An infrared receiver on top of the drone listens for echoes from four lamps in the same box. If it sees a lamp directly, it is blind. Design the box's upper half so that only light from outside reaches the receiver.

Heights are from the level joint with the lower half, positions from the box's centre, y forward. The lower half is 32.6 mm wide and runs from y -16.2 to 16.1; from y 5.8 forward it is 0.65 wider a side. The board's top is 2.6 below the joint. Screws of 1.4 mm come up through it at (-7.2, -9.7) and (7.2, 5.7), and rise 3.2 above it. The receiver stands at the centre: 6 mm across up to 4.6, then a 5.2 mm dome up to 11.2. The 3 mm lamps lie in the joint plane and face ahead, back, left and right; their rear ends are 11 from the centre. 100,000 a year.

Stray light is best stopped at the receiver, because the lamps fill all four sides of the box. I mould a tube into the roof of this half. It has a 6.4 mm bore and a 1 mm wall, and it stands on the board round the receiver. The only way in is then through the dome, provided that tube and board stop infrared. The ABS must be coloured with carbon black, because many black dyes let infrared through. So does bare glass-epoxy, even sideways under the tube's wall. The board therefore needs copper on both faces, across the bore and to 3 mm outside the tube, with gaps only round pads and tracks and no gap opposite another. A lead-in at the tube's foot guides it over the receiver during assembly.

The dome comes out through a 5.4 mm hole, 0.1 mm clear all round. The roof is 6 mm above the joint, with a dish 0.3 mm deep on top.

Two 3.1 mm bosses reach down to the board, so the screws clamp it between the halves and it needs none of its own. Half of each 3.2 mm lamp port is formed at the joint. Black ABS, 1 mm thick, serves as the shell; the whole piece comes out of a mould that opens straight up.

The part in CadQuery (millimetres):

```python
"""Head top. Its tube stands on the board round the receiver, so that only light from outside reaches it.
The joint with the lower half is at z 73.3, the box's centre at x 0, y 7.5."""

import math
import cadquery as cq

WALL = 1.0
DRAFT, RIB_DRAFT = 2, 0.75
GAP = 0.1
LEAD_IN = 0.3
BOARD = 0.8  # thickness of all circuit boards
PILOT = 1.1
BOSS = 3.1
HEAD_X, HEAD_Y, HEAD_SEAM, HEAD_HALF, HEAD_EDGE = 16.3, (-8.7, 13.3, 23.6), 73.3, 6.0, 2.2
BAND, DISH, DISH_DEEP = 0.65, [(10.5, HEAD_Y[1], 0), (6, -4.5, 7)], 0.3
HEAD_MID = 7.5
PORT_D = 3.2
PORT_COLLAR = 7.2
DOME_D = 5.2
BAFFLE = 6.4  # bore of the tube that screens the receiver from the lamps
IR_Z = 69.9
HEAD_SCREWS = [(x, y) for x, y in ((-7.2, -2.2), (7.2, 13.2))]


def slope(degrees):
    return math.tan(math.radians(degrees))


def pegs(places, d, z0, z1, draft=RIB_DRAFT, plane="XY"):
    """Round bosses or cored holes, d across at z0 and narrowing to z1 by the draft."""
    return cq.Workplane(plane).workplane(offset=z0).pushPoints(places).circle(d / 2).extrude(z1 - z0, taper=draft)


def port_planes():
    """One for each infrared port, its z pointing out of the head from the middle."""
    return [
        cq.Plane(origin=(0, HEAD_MID, HEAD_SEAM), xDir=(0, 0, 1), normal=way)
        for way in ((0, 1, 0), (1, 0, 0), (0, -1, 0), (-1, 0, 0))
    ]


def head_block(x, y0, y1, half, wall):
    seam, face = HEAD_SEAM - wall, HEAD_SEAM + half - wall
    foot, brow = x - wall, x - wall - half * slope(DRAFT)
    ends = (
        cq.Workplane("XY", origin=(0, (y0 + y1) / 2, seam - 1))
        .rect(2 * (x + 2 - wall), y1 - y0 - 2 * wall)
        .extrude(half + 2, taper=DRAFT)
    )
    return (
        cq.Workplane("XZ", origin=(0, y1 + 1, 0))
        .polyline([(-foot, seam), (foot, seam), (brow, face), (-brow, face)])
        .close()
        .extrude(y1 - y0 + 2)
        .edges("|Y and >Z")
        .fillet(HEAD_EDGE - wall)
        .intersect(ends)
    )


def head_body(wall=0):
    """The upper half of the sensor head; with wall, the room inside."""
    return head_block(HEAD_X, HEAD_Y[0], HEAD_Y[2] - 2, HEAD_HALF, wall).union(
        head_block(HEAD_X + BAND, HEAD_Y[1], HEAD_Y[2], HEAD_HALF + BAND, wall)
    )


def head_shell(wall):
    shell = head_body()
    for plane in port_planes():
        shell = shell.union(pegs([(0, 0)], PORT_COLLAR + 1, HEAD_X - 0.9, HEAD_X + 0.55, 42, plane))
    below = cq.Workplane("XY", origin=(0, HEAD_MID, HEAD_SEAM)).rect(50, 50).extrude(-10)
    shell = shell.cut(below).cut(head_body(wall))
    for plane in port_planes():
        shell = shell.cut(pegs([(0, 0)], PORT_D, HEAD_X - 3, HEAD_X + 2, 0, plane))
    return shell


def dish_outline(inset):
    """The outline of the dish, moved in by inset."""
    (x1, y1, _), (x0, y0, r) = DISH
    lean = (x1 - x0) / (y1 - y0)
    side = inset * math.hypot(1, lean)
    back, front = x1 - lean * inset - side, x0 + lean * inset - side
    y1, y0 = y1 - 0.3 - inset, y0 - 0.3 + inset
    return (
        cq.Sketch()
        .polygon([(-front, y0), (front, y0), (back, y1), (-back, y1), (-front, y0)])
        .vertices("<Y")
        .fillet(r - inset)
    )


def dish(z0, z1, inset=0, draft=30):
    """The dish from z0 down to z1, narrowing by the draft."""
    floor = dish_outline(inset + abs(z1 - z0) * slope(draft))
    return (
        cq.Workplane("XY", origin=(0, 0, z0))
        .placeSketch(dish_outline(inset), floor.moved(cq.Location((0, 0, z1 - z0))))
        .loft(ruled=True)
    )


top = HEAD_SEAM + HEAD_HALF
foot = IR_Z + BOARD
middle = [(0, HEAD_MID)]

result = (
    head_shell(WALL)
    .union(dish(top - WALL + GAP, top - WALL - DISH_DEEP, -0.8))
    .union(pegs(HEAD_SCREWS, BOSS, foot, top - GAP, -RIB_DRAFT))
    .union(pegs(middle, BAFFLE + 2 * WALL, foot, top - WALL, -0.6))
    .cut(pegs(middle, BAFFLE, foot, top - WALL - DISH_DEEP, 0.6))
    .cut(pegs(middle, BAFFLE + 2 * LEAD_IN, foot, foot + LEAD_IN + 0.05, 45))
    .cut(dish(top, top - DISH_DEEP))
    # cored pilot holes with a lead-in
    .cut(pegs(HEAD_SCREWS, PILOT, foot, foot + 4, 0))
    .cut(pegs(HEAD_SCREWS, PILOT + 2 * LEAD_IN, foot, foot + LEAD_IN + 0.05, 45))
    .cut(pegs(middle, DOME_D + 2 * GAP, top - 2, top + 1, 0))
)
```
